Nine motor leads at up to 460 V end here on brass M4 screws used as studs, with heads 7 mm across flats and 2.8 mm high, and a fitter joins them by flat links, 9 mm wide with holes 20 mm apart, to suit 230 or 460 V. The board is fixed to two M4 bosses, 78 mm apart and standing 14 mm above the floor, in a metal box about 100 mm wide, whose wall stands 32 mm beyond the line through the bosses. Ring terminals must not turn and touch each other when their nuts are tightened. Yearly need: 3,000.

The links fix the pitch, so the studs stand in a 3 by 3 grid at 20 mm, one column to a phase. The board must insulate, resist fire and keep its shape under tight nuts; glass-filled PBT of grade V0 does that and moulds in one piece.

Four barriers, 2 mm thick and 10 mm high, give each phase a lane 18 mm wide. They lengthen the path between phases and stop a ring terminal from swinging across. In one row the inner two are notched 9.6 mm wide, so that links can also lie across the lanes for the 230 V star point.

Under the 3 mm plate, each stud's head sits in a hexagonal collar 7.1 mm across, so one spanner is enough. Two feet lift the top to 7 mm above the bosses; the collars hang free. The feet alone would hold the heads only 1.2 mm off a flat metal floor, too little at 460 V; with the 14 mm of the bosses they hang 15.2 mm above it. Everything draws up or down, without slides.

The model, in FreeCAD:

```python
"""Terminal board."""

import math

import FreeCAD as App
import Part
from FreeCAD import Vector

BOARD_H = 7
BOARD_SCREWS = 78
STUD_PITCH = 20
BARRIER_T = 2
BARRIER_H = 10
STUDS = [(i * STUD_PITCH, j * STUD_PITCH) for j in (-1, 0, 1) for i in (-1, 0, 1)]
BOARD_TOP = 3  # its thickness over the studs' heads
LINK_W = 9
NUT_H = 3.2

ORIGIN = Vector(0, 0, 0)
Z = Vector(0, 0, 1)
BOARD_X = 1.5 * STUD_PITCH + 2  # half sizes of the board
BOARD_Y = 1.5 * STUD_PITCH + 1
EAR_R = 6
UNDERSIDE = BOARD_H - BOARD_TOP


def outline(corners, z):
    """Closed wire with right-angled corners, each given as x, y, radius."""
    points = [Vector(x, y, z) for x, y, r in corners]
    rounds = []
    for i, p in enumerate(points):
        r = corners[i][2]
        u = (points[i - 1] - p).normalize()
        v = (points[(i + 1) % len(points)] - p).normalize()
        rounds.append((p + u * r, p + (u + v) * (r * (1 - math.sqrt(0.5))), p + v * r))
    edges = []
    for i, (start, middle, end) in enumerate(rounds):
        edges.append(Part.LineSegment(rounds[i - 1][2], start).toShape())
        if corners[i][2] > 0:
            edges.append(Part.Arc(start, middle, end).toShape())
    return Part.Wire(edges)


def barrier_outline(inset, z):
    x = BARRIER_T / 2 - inset
    y = 1.5 * STUD_PITCH - inset
    r = 0.6 - inset
    return outline([(-x, -y, r), (x, -y, r), (x, y, r), (-x, y, r)], z)


def flank_outline(inset, z):
    """The board on the +y side of its ears."""
    x = BOARD_X - inset
    y = BOARD_Y - inset
    r = 2 - inset
    return outline([(-x, EAR_R, 0), (x, EAR_R, 0), (x, y, r), (-x, y, r)], z)


def ear_outline(inset, z):
    """The screw ear on the +x side."""
    r = EAR_R - inset
    x = BOARD_SCREWS / 2
    a = Vector(BOARD_X, -r, z)
    b = Vector(x, -r, z)
    c = Vector(x, r, z)
    d = Vector(BOARD_X, r, z)
    return Part.Wire([
        Part.LineSegment(a, b).toShape(),
        Part.Arc(b, Vector(x + r, 0, z), c).toShape(),
        Part.LineSegment(c, d).toShape(),
        Part.LineSegment(d, a).toShape(),
    ])


def hexagon(apothem, z):
    r = apothem / math.cos(math.radians(30))
    return Part.makePolygon([
        Vector(r * math.cos(math.radians(60 * i)), r * math.sin(math.radians(60 * i)), z)
        for i in (0, 1, 2, 3, 4, 5, 0)
    ])


# barriers: each phase has a lane of its own
draft = BARRIER_H * math.tan(math.radians(1))
barrier = Part.makeLoft(
    [barrier_outline(0, BOARD_H), barrier_outline(draft, BOARD_H + BARRIER_H)], True, True)
barriers = [barrier.translated(Vector(i * STUD_PITCH, 0, 0)) for i in (-1.5, -0.5, 0.5, 1.5)]

# gates for the links of the 230 V star point
gate_z = BOARD_H + NUT_H - 0.5
gate_y = (LINK_W + 0.6) / 2
gate = Part.Face(Part.makePolygon([
    Vector(-STUD_PITCH, STUD_PITCH - gate_y, gate_z),
    Vector(-STUD_PITCH, STUD_PITCH + gate_y, gate_z),
    Vector(-STUD_PITCH, STUD_PITCH + gate_y + draft, gate_z + BARRIER_H),
    Vector(-STUD_PITCH, STUD_PITCH - gate_y - draft, gate_z + BARRIER_H),
    Vector(-STUD_PITCH, STUD_PITCH - gate_y, gate_z),
])).extrude(Vector(2 * STUD_PITCH, 0, 0))
barriers[1] = barriers[1].cut(gate)
barriers[2] = barriers[2].cut(gate)

# the board: a core between the ears, with the draft run round its inner corners
draft = BOARD_TOP * math.tan(math.radians(2))
core = Part.makeBox(2 * BOARD_X, 2 * EAR_R, BOARD_TOP, Vector(-BOARD_X, -EAR_R, UNDERSIDE))
for y in (-EAR_R, EAR_R):
    corner = Part.makeCone(0, draft, BOARD_TOP, Vector(BOARD_X, y, UNDERSIDE))
    core = core.cut(corner).cut(corner.rotated(ORIGIN, Z, 180))
flank = Part.makeLoft([flank_outline(0, UNDERSIDE), flank_outline(draft, BOARD_H)], True, True)
ear = Part.makeLoft([ear_outline(0, UNDERSIDE), ear_outline(draft, BOARD_H)], True, True)
board = core.multiFuse([
    flank, flank.rotated(ORIGIN, Z, 180),
    ear, ear.rotated(ORIGIN, Z, 180),
]).removeSplitter()

# collars that keep the studs from turning, and two feet
draft = UNDERSIDE * math.tan(math.radians(1))
collar = Part.makeLoft([hexagon(5.3 - draft, 0), hexagon(5.3, UNDERSIDE)], True, True)
collar = collar.cut(
    Part.makeLoft([hexagon(3.55 + draft, 0), hexagon(3.55, UNDERSIDE)], True, True))
collars = [collar.translated(Vector(x, y, 0)) for x, y in STUDS]
feet = [Part.makeCone(4.5 - draft, 4.5, UNDERSIDE, Vector(x, 0, 0))
        for x in (-BOARD_SCREWS / 2, BOARD_SCREWS / 2)]
board = board.multiFuse(barriers + collars + feet).removeSplitter()

for x, y in STUDS:
    board = board.cut(Part.makeCylinder(2.1, BOARD_H + 2, Vector(x, y, -1)))
for x in (-BOARD_SCREWS / 2, BOARD_SCREWS / 2):
    board = board.cut(Part.makeCylinder(2.25, BOARD_H + 2, Vector(x, 0, -1)))

result = board.removeSplitter()
Part.show(result)
```
